- Turned by a hand knob, it climbs a rack and lifts a 2.4 kg camera head.
- Datum: the shaft's axis, with x = 0 at the rack's middle.
- Rack: steel, module 1, 20° teeth, 6 mm wide, pitch line 11 mm from the axis.
- Shaft: 9.96 mm, with a flat 8 mm long centred at x -8, 4.2 mm from the axis.
- Pocket round it: x -12.5 to 5, 34 mm high.
- Tooth load: 48 N going up, half of it the head's weight and half the drag of the carriage's gib, which is set so that the head stays up unlocked; 124 N if someone leans on the head while it is unlocked.
- Turned by hand now and then, dry, indoors. One per product, 60 a year.

A pitch line 11 mm from the axis at module 1 makes 22 teeth, enough to avoid undercutting. One turn lifts π x 22 = 69 mm, and the 48 N going up needs only 0.53 N m at the shaft.

The toothed part is 8 mm wide, centred on the 6 mm rack, so the rack stays covered if the shaft floats a little. With 124 N on one tooth, 124/(6 x 1 x 0.33) is about 63 MPa at its root, modest for C45. The teeth are thinned by 0.1 mm for backlash.

An 8 mm hub puts an M4 set screw at x -8, over the shaft's flat. With the teeth, it fills x -12 to 4 of the pocket. The hub is 19 mm across, just under the teeth's 19.5 mm root, so the hob runs out over it. That leaves 4.5 mm of wall for the thread.

Bore and blank are turned in one holding, and the teeth are hobbed on that bore, so they run true to the shaft.

The part in FreeCAD (millimetres):

```python
"""Pinion. z runs along the brief's x, with z = 0 at its x = -4, and +x points to the rack.
Involute teeth of 20 degrees, one of them on +x; the hub lies below z = 0."""

import math
import FreeCAD as App
import Part
from FreeCAD import Vector

MOUTH = 0.3
MODULE, TEETH, BACKLASH = 1, 22, 0.1
PINION_B, PINION_HUB_D, PINION_HUB_L = 8, 19, 8
SHAFT_D = 10
X = Vector(1, 0, 0)
Z = Vector(0, 0, 1)


pitch, angle = MODULE * TEETH / 2, math.radians(20)
base, tip, root = pitch * math.cos(angle), pitch + MODULE, pitch - 1.25 * MODULE
involute = lambda a: math.tan(a) - a
half = lambda r: (math.pi * MODULE / 2 - BACKLASH) / (2 * pitch) + involute(angle) - involute(math.acos(min(base / r, 1)))
flank = lambda r, s: Vector(r * math.cos(half(r)), s * r * math.sin(half(r)), 0)
radii = [base + (tip - base) * k / 4 for k in range(5)]

flanks = []
for s in (-1, 1):
    curve = Part.BSplineCurve()
    curve.interpolate([flank(r, s) for r in radii])
    flanks.append(curve.toShape())

# One tooth and the root arc that follows it
step = 2 * math.pi / TEETH
gap_mid = Vector(root * math.cos(step / 2), root * math.sin(step / 2), 0)
gap_end = Vector(root * math.cos(step - half(root)), root * math.sin(step - half(root)), 0)
tooth = [
    Part.LineSegment(flank(root, -1), flank(base, -1)).toShape(),
    flanks[0],
    Part.Arc(flank(tip, -1), Vector(tip, 0, 0), flank(tip, 1)).toShape(),
    flanks[1],
    Part.LineSegment(flank(base, 1), flank(root, 1)).toShape(),
    Part.Arc(flank(root, 1), gap_mid, gap_end).toShape(),
]
outline = [edge.rotated(Vector(), Z, 360 * i / TEETH) for i in range(TEETH) for edge in tooth]

pinion = Part.Face(Part.Wire(outline)).extrude(Vector(0, 0, PINION_B))
hub = Part.makeCylinder(PINION_HUB_D / 2, PINION_HUB_L, Vector(0, 0, -PINION_HUB_L))
pinion = pinion.fuse(hub).removeSplitter()

# Shaft bore, with a lead-in at its mouth
pinion = pinion.cut(Part.makeCylinder(SHAFT_D / 2, PINION_B + PINION_HUB_L, Vector(0, 0, -PINION_HUB_L)))
pinion = pinion.cut(Part.makeCone(SHAFT_D / 2, SHAFT_D / 2 + MOUTH, MOUTH, Vector(0, 0, PINION_B - MOUTH)))

# Cross hole through the +x side of the hub
pinion = pinion.cut(Part.makeCylinder(4 / 2, PINION_HUB_D / 2 + 1, Vector(0, 0, -PINION_HUB_L / 2), X))

result = pinion
Part.show(result)
```
